The cuff of a rehabilitation glove is open along the underside of the wrist. This part covers the opening and carries the strap that pulls it shut.

- The cuff's outside is an oval: half circles of 27 mm radius joined by 10 mm flats. The 1 mm opening is in the middle of the lower flat.
- The part is attached on the little finger's side of the opening only and must lift clear on the thumb's side.
- Along the arm, from the wrist seam at 0, the cuff is free up to a tape that starts at 49.7 mm.
- The strap lies from 3 to 42 mm. Its stitching takes up 28 to 56 degrees of the thumb-side curve, counted from the lower flat.
- The load is the pull of a hand closing the strap.
- It meets sweat and is wiped clean. 20,000 are needed a year.

The flap must bridge the opening and reach far enough round the thumb's side to hold the strap's stitches. It is die-cut from 1.5 mm loop-faced neoprene, which bends round the wrist without forming.

It starts at the little finger's end of the lower flat. That gives 4.5 mm of lap beside the opening for its seam. It then crosses the whole 10 mm flat, follows the curve for 70 degrees and runs on straight for 2 mm. The strap's stitching ends at 56 degrees, so about 9 mm of cloth remains beyond it and the stitches don't tear out at the edge.

The width of 49 mm covers the opening along nearly all of the free length and stops 0.7 mm short of the tape. The free corner on the elbow's side is rounded to 7 mm, because a square one would curl up and catch on a sleeve. The flat blank is about 46 x 49 mm.

The model, in FreeCAD:

```python
"""Cuff flap. The wrap's end, which laps the cuff's opening and carries the wrist strap."""

import math
import FreeCAD as App
import Part
from FreeCAD import Vector

LOOP_CLOTH = 1.5  # the black body, cuff and flaps
CUFF_R = 27
CUFF_FLAT = 10
FLAP_W, FLAP_WRAP, FLAP_CORNER = 49, 70, 7
FLAP_END = 2  # the straight end after the wrap


def out(angle):
    """The direction away from the wrist's axis, in the YZ plane."""
    a = math.radians(angle)
    return Vector(0, math.cos(a), math.sin(a))


centre = Vector(0, CUFF_FLAT / 2, 0)
start, end = -90, -90 + FLAP_WRAP
back = Vector(0, -CUFF_FLAT, 0)
ahead = out(end + 90)


def side(radius):
    """The strip's line at a radius: flat, wrap and straight end."""
    p0 = centre + out(start) * radius
    mid = centre + out((start + end) / 2) * radius
    p1 = centre + out(end) * radius
    return [
        Part.LineSegment(p0 + back, p0).toShape(),
        Part.Arc(p0, mid, p1).toShape(),
        Part.LineSegment(p1, p1 + ahead * FLAP_END).toShape(),
    ]


inner, outer = CUFF_R, CUFF_R + LOOP_CLOTH
tip = centre + ahead * FLAP_END
tip_edge = Part.LineSegment(tip + out(end) * inner, tip + out(end) * outer).toShape()
start_edge = Part.LineSegment(centre + back + out(start) * outer, centre + back + out(start) * inner).toShape()
profile = Part.Face(Part.Wire(side(inner) + [tip_edge] + side(outer)[::-1] + [start_edge]))
flap = profile.extrude(Vector(-FLAP_W, 0, 0))

# round the upper corner on the side x = -FLAP_W
corner = tip + out(end) * (inner - 1) + Vector(-FLAP_W, 0, 0)
across = Vector(1, 0, 0)
a = corner + across * FLAP_CORNER
b = corner - ahead * FLAP_CORNER
mid = corner + (across - ahead) * (FLAP_CORNER * (1 - math.sqrt(0.5)))
waste = Part.Face(Part.Wire([
    Part.LineSegment(b, corner).toShape(),
    Part.LineSegment(corner, a).toShape(),
    Part.Arc(a, mid, b).toShape(),
])).extrude(out(end) * (LOOP_CLOTH + 2))

result = flap.cut(waste).removeSplitter()
Part.show(result)
```
